A steel latch strip needs a thumb piece at its free end. The strip is 1.0 mm thick. Measured back from its tip, it is 15 mm wide for the first 16.5 mm, then 16 mm. It has two 1.6 mm holes on its centre line, at 5.3 and 11.3 mm, and begins a sharp sideways bend at 19 mm.

The thumb pushes square to the strip's face with up to 50 N, often in a hurry and sometimes with gloves. The piece must not slide off or turn, and no steel edge may touch the skin. Up to 2.5 mm is free ahead of the tip. A mains plug may sit 4.8 mm from the strip's middle plane on one side. The piece sits beside a mains inlet, so it must resist flame. We build 50,000 units a year with one each.

I mould it straight over the strip in PC-ABS V0, so there is no assembly step and nothing to work loose. The plastic runs through the strip's two holes and joins both faces, which keys it against sliding.

The block is 19.4 x 17.4 mm and 3.2 mm thick. That leaves 1.1 mm of plastic on each face, 1.2 mm beyond the tongue's edges (0.7 mm where the strip widens) and 1.4 mm ahead of its tip, so the steel is covered with nearly even walls. It ends 18 mm behind the tip, before the strip's bend, where the mould can still close on flat steel.

The mould parts along the strip's middle plane, and the sides taper by 3° both ways from there. Edges are rounded by 0.4 mm for the thumb. Both faces carry pips 0.2 mm high at 2.2 mm pitch for grip.

CAD program (FreeCAD, mm):

```python
"""Paddle. The strip's tip lies at y = -28 and the strip runs back from it toward +Y.
Its middle plane is x = 5.8, and its centre line lies at z = 19, with z upright."""

import FreeCAD as App
import Part
from FreeCAD import Vector
from math import cos, radians, sin, sqrt, tan

LATCH_T = 1
LATCH_W = 16
LATCH_Z = 19
TONGUE_W, TONGUE_Y = 15, -28
PADDLE_X, PADDLE_Y, PADDLE_H, PADDLE_T, PIP_PITCH = 5.8, (-29.4, -10), 17.4, 3.2, 2.2

X_AXIS = Vector(1, 0, 0)
middle = Vector(PADDLE_X, sum(PADDLE_Y) / 2, LATCH_Z)


def make_tongue():
    """The end of the latch that lies in the paddle."""
    x = PADDLE_X - LATCH_T / 2
    shoulder = PADDLE_Y[1] - 1.5
    tongue = Part.makeBox(
        LATCH_T, -TONGUE_Y, TONGUE_W, Vector(x, TONGUE_Y, LATCH_Z - TONGUE_W / 2)
    )
    root = Part.makeBox(
        LATCH_T, -shoulder, LATCH_W, Vector(x, shoulder, LATCH_Z - LATCH_W / 2)
    )
    holes = [  # the paddle keys through these
        Part.makeCylinder(0.8, 2 * LATCH_T, middle + Vector(-LATCH_T, y, 0), X_AXIS)
        for y in (-3, 3)
    ]
    return tongue.fuse(root).removeSplitter().cut(holes)


def make_outline(x, inset):
    """The paddle's rounded outline at x, drawn in by inset all round."""
    radius = 1 - inset
    dy = (PADDLE_Y[1] - PADDLE_Y[0]) / 2 - 1
    dz = PADDLE_H / 2 - 1
    arcs = []
    for i, (y, z) in enumerate([(dy, dz), (-dy, dz), (-dy, -dz), (dy, -dz)]):
        points = [
            Vector(
                x,
                middle.y + y + radius * cos(radians(90 * i + a)),
                middle.z + z + radius * sin(radians(90 * i + a)),
            )
            for a in (0, 45, 90)
        ]
        arcs.append(Part.Arc(*points))
    edges = []
    for arc, following in zip(arcs, arcs[1:] + arcs[:1]):
        edges.append(arc.toShape())
        edges.append(Part.LineSegment(arc.EndPoint, following.StartPoint).toShape())
    return Part.Wire(edges)


top = PADDLE_X + PADDLE_T / 2
half = Part.makeLoft(
    [make_outline(PADDLE_X, 0), make_outline(top, PADDLE_T / 2 * tan(radians(3)))],
    True,  # solid
    True,  # ruled
)
half = half.makeFillet(0.4, [e for e in half.Edges if e.BoundBox.XMin > top - 0.01])

# grip pips
pip_points = [
    ((i - 3.5) * PIP_PITCH * sqrt(3) / 2, (j - 2.5 + (i % 2 - 0.5) / 2) * PIP_PITCH)
    for i in range(8)
    for j in range(6)
]
pips = [
    Part.makeCone(0.6, 0.3, 0.2, middle + Vector(PADDLE_T / 2, y, z), X_AXIS)
    for y, z in pip_points
]
half = half.fuse(pips)

# the other side is the same, turned about the upright axis
other = half.rotated(middle, Vector(0, 0, 1), 180)
paddle = half.fuse(other).cut(make_tongue()).removeSplitter()

result = paddle
Part.show(result)
```
